We want a removable chest decoration for a villain-themed toy robot: a death's head above a rib cage. It plugs into the front of the frame, and a pupil should be able to pull it off with less than 40 N.

Take the point midway between two sockets on the frame's front face as datum. The sockets are 6.3 mm in diameter, 11.5 mm deep and 9 mm apart, side by side. The face round them is 24.4 mm wide and 10.4 mm high.

Below it lies the motor. About 54 mm down, a cable tie stands 0.1 mm proud of the face. On each side a crank turns about an axis 24.1 mm below the datum. The cranks start 14.8 mm from the middle and sweep up to 3.9 mm ahead of the face. A spare socket 87.7 mm down must stay open.

Thirty are needed a year, for indoor use.

The cranks sweep past both edges, so the plate is 22.4 mm wide and leaves 3.6 mm on each side. On a single peg, a turn of about 6° would bring it into them. Two pegs prevent that.

A 2 mm pad bears on the frame and holds the rest of the plate clear of the cable tie. The plate is 62.6 mm high and 4 mm thick, which leaves the spare socket open. Its face rises in three 0.3 mm steps to the skull, half a gear wheel and four pairs of ribs.

I print it in PLA, standing on its lower edge in fine layers. These run along the pegs, which would snap easily if they were built up across their length.

The pegs are 6.09 mm in diameter and 11 mm long, with a flat underneath for the support's mark. A crush rib on each side gives the grip. I expect it to come off within the 40 N limit, and a first print must confirm that.

The model, in FreeCAD:

```python
"""Skull plate. Back on z = 0, face up, +y toward the top of the robot.
Origin: the middle of the plate's back. The brief's datum, between the sockets, is at (0, 25.4, -2)."""

import math
import FreeCAD as App
import Part
from FreeCAD import Vector

BEVEL = 0.5
LEAD_IN = 0.3
SCAR_FLAT = 0.5             # under a pin that is printed lying, so that the mark of its support stays out of the fit
CRUSH, GRIP_W, GRIP_H, GRIP_RAMP = 0.05, 0.4, 0.3, 0.8                 # a rib's overlap, crest, height and lead-in
PEG_GRIP, PEG_RAMP, PEG_GRIP_AT = 0.8, 3, 6.5                          # a plate's two pegs share this grip
TOP_Z, BEAM_Z = 29.3, 18.9
SOCKET_D, PEG_D = 6.3, 6.09
PEG_L = 11
TOP_SOCKET_X = (-4.5, 4.5)
TOP_SOCKET_Z = (TOP_Z + BEAM_Z) / 2
PLATE_W, PLATE_H, PLATE_T = 22.4, 62.6, 4
PLATE_Z, PLATE_GAP = -1.3, 2
PAD_D = 8.6
PLATE_CORNER = (4.2, 10.5)
PLATE_STEPS, STEP_H = (1.3, 3, 5.2), 0.3
FACE = PLATE_T + STEP_H * len(PLATE_STEPS)
HALO_AT, HALO_ROOT, HALO_TIP, HALO_TOP = 12, 9.3, 12.6, 6.1
HALO_TEETH, HALO_PITCH = 7, 31.5
SKULL_AT = 2                # height of the mouth
SKULL = ((-6.2, 7, 8.1, 2.2), (-4.8, 7.1, 8.3, 2.2), (-2.8, 6.8, 7.7, 2), (-0.8, 6.6, 8.4, 2), (1, 6.7, 8.4, 2), (2.6, 7.5, 8, 2.1),
         (4.2, 8.3, 7.6, 2.5), (6, 7.8, 7.2, 2.2), (8, 7.2, 7.3, 2.1), (10.4, 7.3, 7.6, 2.2), (12.8, 6.9, 7.2, 2), (15, 5.6, 5.9, 2),
         (16.6, 3.7, 3.9, 2), (17.4, 1.9, 2, 2), (17.6, 0.8, 0.8, 2))      # height above the mouth, half width, depth, fullness
EYE_X, EYE_Y, EYE_Z, EYE_SIZE = 4, 7.7, 6.5, (3, 2.3, 3.8)
CHEEK_X, CHEEK_Y, CHEEK_Z, CHEEK_SIZE = 7, -0.4, 3.7, (3.2, 3.1, 2.5)
CLEFT_Y, CLEFT_Z, CLEFT_SIZE = -6.2, 8.7, (1.4, 1.8, 1)
TOOTH_ANGLE, TOOTH_H = 12, 1.7
RIB_D, RIB_AT = 2.2, -16.3
RIBS = ((3.1, 22, 4.8), (0.6, 4, 5.8), (-2.1, -15, 6), (-4.9, -30, 5.3))   # height at the breastbone, slant, half span
RIB_RISE, BREASTBONE_AT, BREASTBONE_L = 4.4, -16.9, 13

ORIGIN = Vector(0, 0, 0)
X, Y, Z = Vector(1, 0, 0), Vector(0, 1, 0), Vector(0, 0, 1)


def polygon(points):
    """A flat face with these corners."""
    return Part.Face(Part.makePolygon(points + [points[0]]))


def slot(start, end, d, height):
    """An upright bar with round ends about two centres."""
    along = (end - start).normalize() * (d / 2)
    side = Vector(-along.y, along.x, 0)
    outline = Part.Wire([
        Part.LineSegment(start - side, end - side).toShape(),
        Part.Arc(end - side, end + along, end + side).toShape(),
        Part.LineSegment(end + side, start + side).toShape(),
        Part.Arc(start + side, start - along, start - side).toShape(),
    ])
    return Part.Face(outline).extrude(Z * height)


def above(shape, z):
    """What a shape has above this level."""
    return shape.cut(Part.makeBox(60, 80, 40, Vector(-30, -40, z - 40)))


def turned(profile):
    """A solid of revolution about z through (radius, z) corners."""
    return polygon([Vector(r, 0, z) for r, z in profile]).revolve(ORIGIN, Z, 360)


def crush_rib(d, land, way, ramp=GRIP_RAMP):
    """A rib on +x, with sloping flanks and a ramp at each end, that grips a diameter d about z.
    Way 1 stands out of a peg, -1 into a bore"""
    crest = d / 2 + way * CRUSH
    root, half = crest - way * GRIP_H, GRIP_W / 2 + GRIP_H
    foot, end = root - way * GRIP_H, land / 2 + ramp    # the foot is sunk in the wall
    deep = foot - way * GRIP_H
    ring = turned([(deep, -end), (root, -end), (crest, -land / 2), (crest, land / 2), (root, end), (deep, end)])
    ring = ring.rotated(ORIGIN, Z, 180)    # keeps the seam off the rib
    bottom = -land - ramp
    wedge = polygon([
        Vector(crest + way * GRIP_W / 2, 0, bottom),
        Vector(foot, way * (half + GRIP_H), bottom),
        Vector(foot, -way * (half + GRIP_H), bottom),
    ]).extrude(Z * (2 * (land + ramp)))
    return ring.common(wedge)


def scar_flat(d, start, end):
    """What a lying pin along z loses on its underside, which is +x."""
    return Part.makeBox(d, 2 * d, end - start, Vector(d / 2 - SCAR_FLAT, -d, start))


def peg(grip):
    """A solid accessory peg, printed lying with +x down, with a crush rib on each side"""
    r = PEG_D / 2
    stub = turned([(0, 0), (r + LEAD_IN, 0), (r, LEAD_IN), (r, PEG_L - 2 * BEVEL), (r - BEVEL, PEG_L), (0, PEG_L)])
    stub = stub.cut(scar_flat(PEG_D, LEAD_IN, PEG_L))
    rib = crush_rib(SOCKET_D, grip, 1, PEG_RAMP).translated(Vector(0, 0, PEG_GRIP_AT))
    for angle in (90, 270):
        stub = stub.fuse(rib.rotated(ORIGIN, Z, angle))
    return stub


def full_oval(height, a, b, fullness):
    """An ellipse at a fullness of 2, and squarer above it."""
    swell = lambda c: math.copysign(abs(c) ** (2 / fullness), c)
    points = [Vector(a * swell(math.sin(t)), height, -b * swell(math.cos(t))) for t in map(math.radians, range(0, 360, 30))]
    curve = Part.BSplineCurve()
    curve.interpolate(Points=points, PeriodicFlag=True, Parameters=[float(k) for k in range(len(points) + 1)])
    return Part.Wire([curve.toShape()])


def egg(a, b, c):
    """An ellipsoid with these half sizes."""
    return Part.makeSphere(1).transformGeometry(App.Matrix(a, 0, 0, 0, 0, b, 0, 0, 0, 0, c, 0, 0, 0, 0, 1))


def shield(inset, z):
    """The plate's outline, with oval corners; the steps of its face lie further in."""
    a, b = PLATE_CORNER
    w, h = PLATE_W - 2 * inset * a / b, PLATE_H - 2 * inset
    a, b = a * (1 - inset / b * 0.7), b * (1 - inset / b * 0.7)
    x, y = w / 2 - a, h / 2 - b

    def corner(s, t):
        oval = Part.Ellipse(Vector(s * x, t * h / 2, z), Vector(s * w / 2, t * y, z), Vector(s * x, t * y, z))
        return Part.ArcOfEllipse(oval, 0, math.pi / 2).toShape()

    edges = []
    for s in (1, -1):    # clockwise from the top left
        edges += [
            Part.LineSegment(Vector(-s * x, s * h / 2, z), Vector(s * x, s * h / 2, z)).toShape(),
            corner(s, s),
            Part.LineSegment(Vector(s * w / 2, s * y, z), Vector(s * w / 2, -s * y, z)).toShape(),
            corner(s, -s),
        ]
    return Part.Face(Part.Wire(edges))


def halo_tooth(height):
    tooth = polygon([
        Vector(HALO_ROOT - 0.5, -1.6, 0), Vector(HALO_TIP, -0.7, 0),
        Vector(HALO_TIP, 0.7, 0), Vector(HALO_ROOT - 0.5, 1.6, 0),
    ]).extrude(Z * height)
    tip = [e for e in tooth.Edges if e.BoundBox.ZLength > height / 2 and e.CenterOfMass.x > HALO_TIP - 0.01]
    return tooth.makeFillet(0.6, tip)


def skull():
    """The skull, face up. Origin: the plate's face behind the mouth."""
    head = Part.makeLoft([full_oval(*section) for section in SKULL], True, False, False, 8)

    # cleft in the chin
    head = head.cut(egg(*CLEFT_SIZE).translated(Vector(0, CLEFT_Y, CLEFT_Z)))

    # eye sockets
    for s in (-1, 1):
        look = App.Placement(Vector(s * EYE_X, EYE_Y, EYE_Z), App.Rotation(Y, s * 20) * App.Rotation(Z, s * 10))
        head = head.cut(egg(*EYE_SIZE).transformed(look.toMatrix()))

    # hollows behind the teeth
    for s in (-1, 1):
        head = head.cut(egg(*CHEEK_SIZE).translated(Vector(s * CHEEK_X, CHEEK_Y, CHEEK_Z)))

    nose = polygon([Vector(-1.3, 4, 5.8), Vector(1.3, 4, 5.8), Vector(0, 7.8, 5.8)]).extrude(Z * 4)
    nose = nose.makeFillet(0.4, [e for e in nose.Edges if e.BoundBox.ZLength > 2])
    head = head.cut(nose)

    # mouth
    mouth = polygon([Vector(-8, 0, 5.6), Vector(8, 0, 5.6), Vector(8, 0, 9.6), Vector(-8, 0, 9.6)])
    jaw = Part.Ellipse(Vector(0, 0, 8), Vector(6.1, 0, 0), ORIGIN).toShape()
    mouth = mouth.cut(Part.Face(Part.Wire([jaw])))
    head = head.cut([mouth.extrude(Y * 0.2), mouth.extrude(Y * -0.2)])

    # gaps between the teeth
    gaps = []
    for a in map(math.radians, range(-3 * TOOTH_ANGLE, 4 * TOOTH_ANGLE, TOOTH_ANGLE)):
        gap = Part.makeCylinder(0.3, 2 * TOOTH_H)
        gap.Placement = App.Placement(Vector(6.7 * math.sin(a), -TOOTH_H, 8.55 * math.cos(a)), App.Rotation(Z, X, Y))
        gaps.append(gap)
    head = head.cut(gaps)
    return above(head, -0.5)


plate = shield(0, 0).extrude(Z * PLATE_T)
for k, inset in enumerate(PLATE_STEPS):
    plate = plate.fuse(shield(inset, PLATE_T + k * STEP_H).extrude(Z * STEP_H))

# Half a gear wheel behind the skull
halo_h = HALO_TOP - PLATE_T + 0.6
tooth = halo_tooth(halo_h)
first = 90 - HALO_PITCH * (HALO_TEETH - 1) / 2
halo = Part.makeCylinder(HALO_ROOT, halo_h)
halo = halo.multiFuse([tooth.rotated(ORIGIN, Z, first + k * HALO_PITCH) for k in range(HALO_TEETH)])
halo = halo.cut(Part.makeBox(40, 20, halo_h + 2, Vector(-20, -3.4 - 20, -1)))
plate = plate.fuse(halo.translated(Vector(0, HALO_AT, PLATE_T - 0.6)))
plate = plate.fuse(skull().translated(Vector(0, SKULL_AT, FACE)))

# Four pairs of ribs, arched over a backbone and meeting in the breastbone
for height, slant, span in RIBS:
    hoop = App.Placement(Vector(0, RIB_AT + height, FACE + RIB_RISE), App.Rotation(X, 90 + slant))
    rib = Part.makeTorus(span, RIB_D / 2)
    rib.Placement = hoop * App.Placement(Vector(0, -span, 0), App.Rotation())
    plate = plate.fuse(above(rib, FACE - 0.5))
plate = plate.fuse(egg(1.6, BREASTBONE_L / 2, 1.5).translated(Vector(0, BREASTBONE_AT, FACE + RIB_RISE + 0.3)))
reach = (BREASTBONE_L - 1 - 2) / 2
plate = plate.fuse(slot(Vector(0, BREASTBONE_AT - reach, FACE), Vector(0, BREASTBONE_AT + reach, FACE), 2, RIB_RISE))

# A pad bears on the frame, and two pegs keep the plate from swinging into the cranks
sockets = [Vector(x, TOP_SOCKET_Z - PLATE_Z, -PLATE_GAP) for x in TOP_SOCKET_X]
plate = plate.fuse(slot(sockets[0], sockets[1], PAD_D, PLATE_GAP))
stub = peg(PEG_GRIP / len(TOP_SOCKET_X))
for socket in sockets:
    seat = App.Placement(socket, App.Rotation(Vector(0, -1, 0), Vector(-1, 0, 0), Vector(0, 0, -1)))
    plate = plate.fuse(stub.transformed(seat.toMatrix()))

result = plate.removeSplitter()
Part.show(result)
```
